The front of a 116 kg vacuum pump stands on two cast legs that are closer together than its feet should be. This part spreads the load. Positions in mm along a line across the pump, from the middle between the legs.
- Legs: flat soles 18 × 24 at ±75, each with an M8 thread that opens downward.
- Feet: rubber buffers 40 across at ±103, each with an M8 stud 10 long that points up.
- Load: the front feet carry about 600 N together, and one of them takes all of it when the pump is about to tip sideways.
- Workshop air, indoors.
- Edges are deburred in a barrel that takes parts up to 300 mm; there is no hand filing.
- 2,000 a year.

A flat bar does this job without a bend or a weld. I cut it from 8 mm S235 sheet, tap it, tumble it and zinc-plate it against rust.

The worst load is 600 N on one foot, 28 mm outside its leg's screw. The bar is weakest there, across the 9 mm screw hole: 600 × 28 / ((40 − 9) × 8² / 6) = 51 MPa, against a yield of 235.

The thickness also gives the studs 8 mm of M8 thread, as much as their diameter, so no nuts are needed. The threads go right through, because the studs are 10 mm long and stand out 2 mm above, 15 mm clear of the legs.

The bar is 40 mm wide with round ends, so it covers the tops of the buffers exactly and leaves no corners. At 246 mm long it fits the deburring barrel.

CAD program (OpenSCAD, mm):

```openscad
// Foot bar. The middle between the legs is at x = OFFSET, not at x = 0, which lies under the rotor's axis.

$fn = 96;

CLEAR_8 = 9;
OFFSET = 11;
FOOT_D = 40;
BAR_T = 8;
LEGS = [for (side = [-1, 1]) OFFSET + side * 75];
FRONT_FEET = [for (side = [-1, 1]) OFFSET + side * 103];

eps = 0.01;

module bore(places, d, depth) {
    for (x = places)
        translate([x, 0, -eps])
            cylinder(d = d, h = depth + 2 * eps);
}

module bar() {
    difference() {
        linear_extrude(BAR_T)
            hull()
                for (x = FRONT_FEET)
                    translate([x, 0])
                        circle(d = FOOT_D);
        bore(LEGS, CLEAR_8, BAR_T);
        bore(FRONT_FEET, 8, BAR_T);
    }
}

bar();
```
